This piece carries a drone's lift motor on the end of its arm, where it sees 21 N of upward thrust and 0.38 N m of torque; 1,000 are needed a year. From the rotor axis and the arm mount's top face, which is 11 mm wide across the arm, two M2.5 screws rise 8.5 mm inward and outward along the arm and reach 4 mm up, the motor leads rise through a 7 mm hole on the axis, and a leg bracket begins 14 mm outward and stands 3.5 mm above the face. The motor's flat base has four M3 threads, 4.8 mm deep, on a 25 mm circle at 45° to the arm, for M3 x 8 button screws, and a lead window from 5 to 16.5 mm to one side; a 1 mm rubber sheet under it should be squeezed by a fifth.

The seat joins two screw patterns and lets the leads through, so a milled 6061 disc, 33 mm across and 4 mm thick, is enough. Its two M2.5 threads go right through and use all 4 mm of the rising screws, 1.6 diameters.

The motor stands on four bosses, 5 mm across and 0.8 mm high. They give metal contact, so the screws keep their tension, and limit the 1 mm rubber to a squeeze of 0.2 mm. Pockets 1.2 mm deep leave 3.6 mm under each M3 head, so 4.4 mm of the screw enters the motor's 4.8 mm thread. The pockets start 5.8 mm from the arm's centreline, just outside the mount's 5.5 mm half width, so the heads may stand a little proud.

A slot 7 mm wide runs from the axis out to 13.5 mm, under the motor's window. Two flats, 27.6 mm apart, leave 0.2 mm to the leg bracket.

CAD program (build123d, mm):

```python
"""Motor seat."""

import math
from collections import namedtuple
from build123d import *

Z = Vector(0, 0, 1)
UP = (Align.CENTER, Align.CENTER, Align.MIN)
SIDES = (1, -1)
Bore = namedtuple("Bore", "at along d depth tap tap_depth sink point", defaults=(0, 0, 0, False))
PITCH = {2: 0.4, 2.5: 0.45, 3: 0.5}
CLEAR = {2: 2.2, 2.5: 2.7, 3: 3.2}


def tapped(at, along, thread, depth, through=False):
    return Bore(Vector(at), along, thread - PITCH[thread], depth if through else depth + 3 * PITCH[thread], thread, depth)


def around(radius, *angles):
    return [(radius * math.cos(math.radians(a)), radius * math.sin(math.radians(a))) for a in angles]


STAY_X, LEAD_HOLE, LEAD_WAY = 8.5, 7, 10  # the two long screws; the phase leads' hole, and its slot toward the motor's rim
SEAT_D = 33
SEAT_FLATS = 27.6
SEAT_T = 4
SEAT_POCKET = (6, 1.2)
MOTOR_SCREWS = around(12.5, 45, 135, 225, 315)  # the 25 mm cross of a 3510 motor
SEAT_BOSS = (5, 0.8)  # the motor is screwed down on these, and squeezes the pad by a fifth


def drill(holes):
    """Cuts drilled, tapped and countersunk holes in the piece that is being built."""
    for hole in holes:
        with Locations(Plane(hole.at, z_dir=hole.along)):
            Cylinder(hole.d / 2, hole.depth, align=UP, mode=Mode.SUBTRACT)
            if hole.tap:
                Cylinder(hole.tap / 2, hole.tap_depth, align=UP, mode=Mode.SUBTRACT)
            if hole.sink:
                Cone(hole.sink / 2, 0, hole.sink / 2, align=UP, mode=Mode.SUBTRACT)
            if hole.point or hole.depth > hole.tap_depth > 0:
                with Locations((0, 0, hole.depth)):
                    Cone(hole.d / 2, 0, 0.3 * hole.d, align=UP, mode=Mode.SUBTRACT)


def lead_slot(start, end):
    with BuildSketch() as slot:
        SlotCenterPoint((0, (start + end) / 2), (0, end), LEAD_HOLE)
    return slot.sketch


with BuildPart() as seat:
    Cylinder(SEAT_D / 2, SEAT_T, align=UP)
    Box(SEAT_FLATS, SEAT_D + 1, SEAT_T, align=UP, mode=Mode.INTERSECT)
    with Locations([(x, y, SEAT_T) for x, y in MOTOR_SCREWS]):
        Cylinder(SEAT_BOSS[0] / 2, SEAT_BOSS[1], align=UP)
    extrude(lead_slot(0, LEAD_WAY), SEAT_T, mode=Mode.SUBTRACT)
    with Locations([Plane((x, y, 0), z_dir=-Z) for x, y in MOTOR_SCREWS]):
        CounterBoreHole(CLEAR[3] / 2, SEAT_POCKET[0] / 2, SEAT_POCKET[1])
    drill([tapped((i * STAY_X, 0, 0), Z, 2.5, SEAT_T, through=True) for i in SIDES])

result = seat.part
```
